This part carries a plastic fan on the end of a motor shaft. Positions are forward from the front face of the shaft's retaining clip, against which it seats.

- Shaft: 3 mm, ending at 7 mm. Two flats sunk 0.3 mm and 3 mm long, centred at 2.5 mm, 120° apart.
- Clip: 6 mm across, 0.6 mm thick; it must not be able to fly off.
- Fixed bearing tower: 8.8 mm across, ending 1 mm behind the datum.
- With this part fitted, the tower must still pass through a 9 mm hole.
- Fan: rear of its boss at 4.8 mm; bore 6 mm for 3.8 mm, then a 5.6 mm hole with two flats 4.3 mm apart, to 11.8 mm.
- Spinner: clamps the fan by an M2 × 8 screw whose tip reaches back to 12.5 mm; its inner roof is at 18 mm.
- Loads: 9.5 N forward, 125 N clamping, 0.2 N·m; 62,000 rpm.
- 30,000 a year.

Runout here becomes imbalance at the fan, so bore, pilot and shoulder are turned in one chucking, from 7075-T6 bar. The alloy is light and strong enough for small threads.

The body is 8.5 mm across, to pass the 9 mm hole. The bore is 3.01 mm. Two M2.5 set screws press the shaft to the far side of the bore and stand in its sunk flats, so thrust can't draw the part off. Screws 3 mm long end just inside the body's surface.

A recess 6.4 mm across and 0.4 mm deep closes round the clip and keeps it from jumping out of its groove.

The fan centres on a 5.99 mm pilot and is clamped on the shoulder, where 125 N makes about 4 MPa. Two milled flats, 4.2 mm apart, drive it. The nose ends at 17 mm, 1 mm short of the spinner's roof, so the screw pulls on the fan and not on the nose. It has 4.5 mm of thread engaged.

CAD program (OpenSCAD, mm):

```openscad
// Adapter, nose up. z = 0 is its rear face, 0.4 mm behind the brief's datum, the clip's front face.

$fn = 96;
eps = 0.01;

FLAT_ANGLES = [0, 120];
CLIP_T = 0.6;
SHIM_T = 0.3;
END_PLAY = 0.1;
CAP_CONE_H = 6;
CAP_RIM_H = 1;
FLUX_L = 13;
BASE_H = 5.5;
TOWER_L = 25;
SEAT_DROP = 7.5;
SEAT_H = 14.5;
BOSS_FOOT = 7.8;
BOSS_L = 7;
PILOT_D = 6;
NOSE_SCREW_D = 2;
ADAPTER_D = 8.5;
ADAPTER_L = 17.4;
ADAPTER_BORE = 3.01;
ADAPTER_BORE_L = 8.3;
ADAPTER_CHAMFER = 0.3;
SHROUD_D = 6.4;  // its floor seats on the E-clip, and its wall keeps the clip from flying off
SHROUD_L = 0.4;
SET_SCREW_D = 2.5;
SET_SCREW_AT = 2.9;
PILOT_PLAY = 0.01;
PILOT_L = 3.5;
DRIVE_D = 5.5;
DRIVE_AF = 4.2;
NOSE_D = 3.8;
NOSE_TAP_L = 5.2;
NOSE_DRILL_D = 1.6;
NOSE_DRILL_L = 6;
BELL_GAP = 1;
HUB_GAP = 1;
FLUX_Z = CAP_CONE_H + CAP_RIM_H;
MOUNT_Z = FLUX_Z + FLUX_L + BELL_GAP + BASE_H;
TOWER_Z = MOUNT_Z + TOWER_L;
CLIP_Z = TOWER_Z + SHIM_T + END_PLAY;
ADAPTER_Z = CLIP_Z + CLIP_T - SHROUD_L;
DUCT_Z = MOUNT_Z + SEAT_DROP;
ROTOR_Z = DUCT_Z + SEAT_H + HUB_GAP;
ADAPTER_SHOULDER = ROTOR_Z + BOSS_FOOT - ADAPTER_Z;

// A hole's half section from its mouth, with the drill's point: [radius, depth].
function drilled(d, depth) = [[d / 2, depth], [0, depth + d / 2 / tan(59)]];

body = ADAPTER_D / 2;
edge = ADAPTER_CHAMFER;
pilot = (PILOT_D - PILOT_PLAY) / 2;
drive = ADAPTER_SHOULDER + PILOT_L;
neck = ADAPTER_SHOULDER + BOSS_L;

module turned() {
    rotate_extrude()
        polygon([
            [ADAPTER_BORE / 2, SHROUD_L], [SHROUD_D / 2, SHROUD_L], [SHROUD_D / 2, 0], [body - edge, 0], [body, edge],
            [body, ADAPTER_SHOULDER], [pilot, ADAPTER_SHOULDER], [pilot, drive - edge], [DRIVE_D / 2, drive], [DRIVE_D / 2, neck],
            [NOSE_D / 2, neck], [NOSE_D / 2, ADAPTER_L - edge], [NOSE_D / 2 - edge, ADAPTER_L], [NOSE_SCREW_D / 2, ADAPTER_L],
            [NOSE_SCREW_D / 2, ADAPTER_L - NOSE_TAP_L], [NOSE_DRILL_D / 2, ADAPTER_L - NOSE_TAP_L],
            for (p = drilled(NOSE_DRILL_D, NOSE_DRILL_L)) [p[0], ADAPTER_L - p[1]],
            for (i = [1, 0]) drilled(ADAPTER_BORE, ADAPTER_BORE_L)[i]
        ]);
}

module flats() {
    for (side = [-1, 1])
        translate([side * (DRIVE_AF / 2 + 1) - 1, -DRIVE_D / 2, drive])
            cube([2, DRIVE_D, neck - drive + eps]);
}

module set_screw() {
    translate([0, 0, SET_SCREW_AT])
        rotate([0, 90, 0])
            cylinder(d = SET_SCREW_D, h = ADAPTER_D);
}

module adapter() {
    difference() {
        turned();
        flats();
        for (a = FLAT_ANGLES)
            rotate([0, 0, a])
                set_screw();
    }
}

adapter();
```
